One bracket on the right side of a 1U box bolts it to a 19-inch rack and lets it be set from flush to at least 30 mm back. From the box's side wall, underside and front face: the rack's M6 holes are 15.55 mm out, 5.9 and 37.7 high, and the face ends 24.3 out and 43.6 high. The wall has M4 threads 14 and 73 back, 10 and 17.5 high. A lid skirt, which moves with the box, hangs beside the wall down to 34.8 high, starting 9 back. Posts leave 8 outside the wall for bracket, washer (0.5) and screw head (3.1). The worst load is 70 N down with 15 N·m at the rack face. Build 4,000 a year for indoor racks.

The moment bends the flange between rack screw and bend. 15 N·m over screws 31.75 apart is a 470 N pull; with a 9.8 mm lever and half the height working, 470 x 9.8 / (21.8 x 2.28² / 6) = 244 MPa. That rules out mild steel at this thickness, so I use S355, 2.28 thick, laser cut, bent once and powder coated. The inside radius is 3.5, because S355 may crack on a tighter one.

With washer and head the stack is 5.9, inside the 8 allowed. Two slots, 39 x 4.5, give 35 mm of travel, and their ends are the stops. The front slot starts 12 back, clear of the bend.

The leg is 115 long, which leaves 5 mm behind the rear slot. Past the first 7 mm it drops to 32 high and so passes under the lid's skirt. Rack slots of 10 x 7 take up the posts' scatter.

The part in OpenSCAD (millimetres):

```openscad
// Right ear.

$fn = 96;

RACK_W = 482.6;
HEIGHT = 43.6;
RACK_HOLES = [465.1, 31.75];
RACK_SLOT = [10, 7];
WIDTH = 434;
EAR_SHEET = 2.28;
EAR_CORNER = 3;
EAR_R = 3.5;  // wide enough to bend S355 without cracks
EAR_W = (RACK_W - WIDTH) / 2;
EAR_L = 115;
EAR_H = 32;
EAR_NECK = 7;
EAR_SCREWS = [[73, 17.5], [14, 10]];  // [y, z]; the second, close behind the flange
SET_BACK = 35;
EAR_SLOT = [SET_BACK + 4, 4.5];

bend = EAR_R + EAR_SHEET;
eps = 0.01;

function bend_arc(r, from, to, steps = $fn / 4) = [
    for (i = [0 : steps])
        let (a = from + (to - from) * i / steps)
        [bend + r * cos(a), bend + r * sin(a)]
];

module ear_profile() {
    polygon(concat(
        [[EAR_W, 0], [EAR_W, EAR_SHEET]],
        bend_arc(EAR_R, 270, 180),
        [[EAR_SHEET, EAR_L], [0, EAR_L]],
        bend_arc(bend, 180, 270)
    ));
}

module slot(size) {
    hull()
        for (side = [-1, 1])
            translate([side * (size[0] - size[1]) / 2, 0])
                circle(d = size[1]);
}

// What a fillet takes off a corner at the origin
module corner_waste(r) {
    translate([-r, -r])
        difference() {
            square(r + eps);
            circle(r);
        }
}

// Both corners at the free end of a plate
module end_waste(length, height) {
    translate([length, height])
        corner_waste(EAR_CORNER);
    translate([length, 0])
        mirror([0, 1])
            corner_waste(EAR_CORNER);
}

// Cuts an (x, z) outline through the flange
module through_flange() {
    translate([0, EAR_SHEET + eps, 0])
        rotate([90, 0, 0])
            linear_extrude(EAR_SHEET + 2 * eps)
                children();
}

// Cuts a (y, z) outline through the leg
module through_leg() {
    translate([-eps, 0, 0])
        rotate([90, 0, 90])
            linear_extrude(EAR_SHEET + 2 * eps)
                children();
}

// The leg stays under the lid's skirt
module skirt() {
    translate([EAR_NECK, EAR_H])
        offset(r = EAR_CORNER)
            offset(delta = -EAR_CORNER)
                square([2 * EAR_L, HEIGHT]);
}

module rack_slots() {
    translate([(RACK_HOLES[0] - WIDTH) / 2, HEIGHT / 2])
        for (side = [-1, 1])
            translate([0, side * RACK_HOLES[1] / 2])
                slot(RACK_SLOT);
}

module ear_slots() {
    for (p = EAR_SCREWS)
        translate([p[0] + SET_BACK / 2, p[1]])
            slot(EAR_SLOT);
}

difference() {
    linear_extrude(HEIGHT)
        ear_profile();

    through_leg()
        skirt();
    through_flange()
        end_waste(EAR_W, HEIGHT);
    through_leg()
        end_waste(EAR_L, EAR_H);

    through_flange()
        rack_slots();
    through_leg()
        ear_slots();
}
```
